A drone's folding propeller has two blades held between a lower and an upper plate. This part keeps the plates apart at the centre.

- Datum: the propeller's axis.
- The plates' inner faces are 10 mm apart.
- Four M3 screws run through everything, 11.5 mm from the axis at 45, 135, 225 and 315 degrees. Together they clamp with about 6 kN.
- Each blade turns on a pin 31 mm from the axis. Its round eye is 30 mm across.
- Blades must swing 90 degrees either way from straight. Near the hub they stay within 15 mm of their pins' centres.
- It spins at up to 4,400 rpm, outdoors and in pesticide mist.
- Light weight is welcome. We need 3,000 a year.

Height and screws are given; what remains is how wide to make the ring and how much to hollow it. I face and part it from 6061 tube, then drill the four holes in a jig.

- The outside is 30 mm. The blades' eyes come in to 16 mm from the axis, so 1 mm stays free on each side and the blades can swing past.
- The bore is 16 mm. That puts the 3.4 mm screw holes in the middle of the wall, with 1.8 mm of metal inside and outside each, and takes out weight that does no work.
- The remaining face is 470 mm², so 6 kN presses it with 13 MPa.
- The height of 10 mm sets the blades' room. Both faces are therefore turned.

The part in CadQuery (millimetres):

```python
"""Blade spacer."""

import cadquery as cq

CLEAR = {3: 3.4, 4: 4.5, 5: 5.5, 6: 6.6}

WAVE_HEIGHT = 1
BLADE_ROOT_T = 7
BLADE_WASHER_T = 1
PROP_GAP = BLADE_ROOT_T + 2 * BLADE_WASHER_T + WAVE_HEIGHT  # a wave washer sets each blade's friction, 0.3 N m
PROP_SPACER_D, PROP_SPACER_BORE = 30, 16

result = (
    cq.Workplane("XY")
    .circle(PROP_SPACER_D / 2)
    .circle(PROP_SPACER_BORE / 2)
    .extrude(PROP_GAP)
    .faces(">Z")
    .workplane(origin=(0, 0, PROP_GAP))
    .polarArray(11.5, 45, 360, 4)
    .hole(CLEAR[3])
)
```
